- Lets the end of a corrugated conduit turn in its fixed fitting while a robot arm swings, and guards the cables inside from metal edges.
- Datum: the fitting's foot, on the conduit's axis.
- Fitting, aluminium: bore Ø28 from 0 to 12, then a socket Ø37 up to 35.
- Below the foot come a 1.5 mm steel sheet with a Ø28 hole and a 1.5 mm steel bracket with a Ø28.4 hole.
- Conduit: bore 28.3, outside 34. A locking ring round its end lies in the socket, from 14 upward, and pushes down on this part.
- Cables and air tubes fill up to Ø25.
- It turns less than one turn either way, at every arm move, without grease.
- 3,000 a year are needed.

Acetal runs dry against aluminium and steel and does not chafe cables. The part is round throughout, so it is turned from bar.

One sleeve does three jobs. Its nose, Ø27.7, runs in the fitting's bore with 0.3 mm of play. It goes on down to −3.5, half a millimetre past the lower steel edge, so no cable rubs on the edge of either hole.

A collar of Ø36.7, 2 mm thick, rests on the socket's floor and takes the push of the conduit and its locking ring.

Above it a tail of Ø28, 31 mm long, fits inside the conduit and stops the corrugations from caving in under the ring.

The bore is Ø25, as the cables ask. That leaves walls of 1.35 mm in the nose and 1.5 mm in the tail. Both mouths are chamfered 0.5 mm.

The part in CadQuery (millimetres):

```python
"""Conduit swivel. Turns in the fitting. Its tail backs the conduit against the lock ring, and its nose lines the hole in the sheet. Origin: the fitting's."""

import cadquery as cq

LEAD_IN = 0.5
FITTING_H = 35
FITTING_MOUTH = 37
FITTING_SOCKET = 23
FITTING_BORE = 28
SWIVEL_BORE, SWIVEL_PLAY, SWIVEL_NOSE, SWIVEL_COLLAR = 25, 0.3, 3.5, 2
HOSE_TAIL_D, HOSE_TAIL_L = 28, 31  # for corrugated conduit of size 29, bore 28.3
CONDUIT_END = FITTING_H - FITTING_SOCKET + SWIVEL_COLLAR


def turned(corners):
    """A half section (diameter, z), turned about z."""
    return cq.Workplane("XZ").polyline([(d / 2, z) for d, z in corners]).close().revolve(360, (0, 0), (0, 1))


body, nose, floor, top = FITTING_MOUTH - SWIVEL_PLAY, FITTING_BORE - SWIVEL_PLAY, FITTING_H - FITTING_SOCKET, CONDUIT_END + HOSE_TAIL_L
swivel = turned([
    (SWIVEL_BORE + 2 * LEAD_IN, -SWIVEL_NOSE),
    (nose - 2 * LEAD_IN, -SWIVEL_NOSE),
    (nose, LEAD_IN - SWIVEL_NOSE),
    (nose, floor),
    (body, floor),
    (body, CONDUIT_END),
    (HOSE_TAIL_D, CONDUIT_END),
    (HOSE_TAIL_D, top - LEAD_IN),
    (HOSE_TAIL_D - 2 * LEAD_IN, top),
    (SWIVEL_BORE + 2 * LEAD_IN, top),
    (SWIVEL_BORE, top - LEAD_IN),
    (SWIVEL_BORE, LEAD_IN - SWIVEL_NOSE),
])

result = swivel
```
